- Where a drone's arm splits in two, one plate above and one below join the hinge hub to both branches. 800 a year.
- Datum: the point where the branches' centre lines meet; x outward. The branches leave at +45° and -45°.
- The plate lies on flats 15 mm above (or below) the centre lines.
- Hub flat: 16 mm wide, x -23 to -6; M3 threads at x -19 and -12.5, y ±4.5; a round-ended tenon 13.95 × 2.95 mm across x, centred at x -7.5. A round shoulder rises at x -23.
- Each branch collar: 24 mm wide, 23 to 35 mm along the branch; M3 threads 29 mm along, ±7 mm across; a like tenon centred 24.5 mm along.
- Tenons stand 2 mm high.
- Load: 58 N of lift on each branch, 388 mm out.
- The branches' aim must not depend on the screws.

The two plates work as the flanges of a beam. At the hub's screws the lift makes 2 × 58 N × 0.29 m = 34 N m, and over the 32.5 mm between the plates' middles that is 1.04 kN in each. The thinnest place is beside the hub's slot, where 9.4 mm of width remains. In 2.5 mm of 6061-T6 that gives 44 MPa. Between hub and collars, though, the beam has no web: over that gap of 22 mm the plates alone carry the lift, 58 N each, and bend. 58 N × 11 mm = 0.64 N m on the same 9.4 mm adds about 65 MPa. The 110 MPa in all stay well below the 240 MPa at which 6061-T6 yields.

The thickness also buries the tenons: they stand 2 mm high and end 0.5 mm under the surface. Three slots of 14 × 3 mm take them with almost no play. They aim the branches and carry the shear, while eight M3 screws in 3.4 mm holes only hold the plates down.

The outline is a Y that follows hub and collars and stops 0.3 mm short of shoulder and tubes. A 6 mm radius eases each inner corner between hub and branch. The laser cuts outline and screw holes. The slots are milled to size, because the tenons have only 0.05 mm of play. The same plate fits above and below.

CAD program (OpenSCAD, mm):

```openscad
// Fork plate. Its face on the flats is z = 0, 15 mm from the datum.

$fn = 96;

BRANCH_ANGLE = 45;  // each way from the x axis
CLEAR = 3.4;  // M3
TUBE_START = 35;
FORK_PLATE_T = 2.5;
COLLAR_W = 24;
COLLAR_L = 12;
COLLAR_SCREWS = 7;
HUB_SCREWS = 4.5;
HUB_SCREWS_AT = [21, 27.5];
TENON_L = 14;
TENON_W = 3;
HINGE_AT = 40;
HUB_ROUND = 17;
HUB_L = 34;

eps = 0.01;

function unit(v) = v / norm(v);

// The arc that rounds corner p, between its neighbours a and b, by radius r.
function corner(a, p, b, r) =
    let (
        u = unit(a - p),
        v = unit(b - p),
        angle = acos(u * v),
        centre = p + unit(u + v) * r / sin(angle / 2),
        start = p + u * r / tan(angle / 2) - centre,
        from = atan2(start.y, start.x),
        sweep = (180 - angle) * sign(u.y * v.x - u.x * v.y),
        steps = ceil($fn / 4)
    )
    [for (i = [0 : steps]) centre + r * [cos(from + sweep * i / steps), sin(from + sweep * i / steps)]];

// A polygon whose corners are rounded by each point's third value.
module outline(points) {
    n = len(points);
    xy = [for (p = points) [p.x, p.y]];
    polygon([
        for (i = [0 : n - 1])
            each corner(xy[(i + n - 1) % n], xy[i], xy[(i + 1) % n], points[i][2])
    ]);
}

module slot(length, width) {
    hull()
        for (y = [-1, 1])
            translate([0, y * (length - width) / 2])
                circle(d = width);
}

// A point of one branch, in the arm's frame.
function on_branch(hand, x, y) =
    let (a = BRANCH_ANGLE * hand)
    [x * cos(a) - y * sin(a), x * sin(a) + y * cos(a)];

FORK_HOLES = [
    for (hand = [-1, 1], y = [-COLLAR_SCREWS, COLLAR_SCREWS])
        on_branch(hand, TUBE_START - COLLAR_L / 2, y),
    for (x = HUB_SCREWS_AT, y = [-HUB_SCREWS, HUB_SCREWS])
        [x - HINGE_AT, y]
];

module fork_slots() {
    for (hand = [-1, 1])
        rotate(BRANCH_ANGLE * hand)
            translate([TUBE_START - COLLAR_L + TENON_W / 2, 0])
                slot(TENON_L, TENON_W);
    translate([HUB_L - HINGE_AT - TENON_W / 2, 0])
        slot(TENON_L, TENON_W);
}

module fork_plate() {
    w = COLLAR_W / 2;
    root = HUB_ROUND - HINGE_AT + 0.3;
    end = TUBE_START - 0.3;
    left = [
        [each on_branch(1, end, -w), 1.5],
        [each on_branch(1, end, w), 1.5],
        [w * (1 - sqrt(2)), w, 6],
        [root, w - 2, 1.5]
    ];
    right = [for (i = [len(left) - 1 : -1 : 0]) [left[i].x, -left[i].y, left[i][2]]];

    difference() {
        linear_extrude(FORK_PLATE_T)
            outline([[w * sqrt(2), 0, 4], each left, each right]);
        translate([0, 0, -eps])
            linear_extrude(FORK_PLATE_T + 2 * eps) {
                for (p = FORK_HOLES)
                    translate(p)
                        circle(d = CLEAR);
                fork_slots();
            }
    }
}

fork_plate();
```
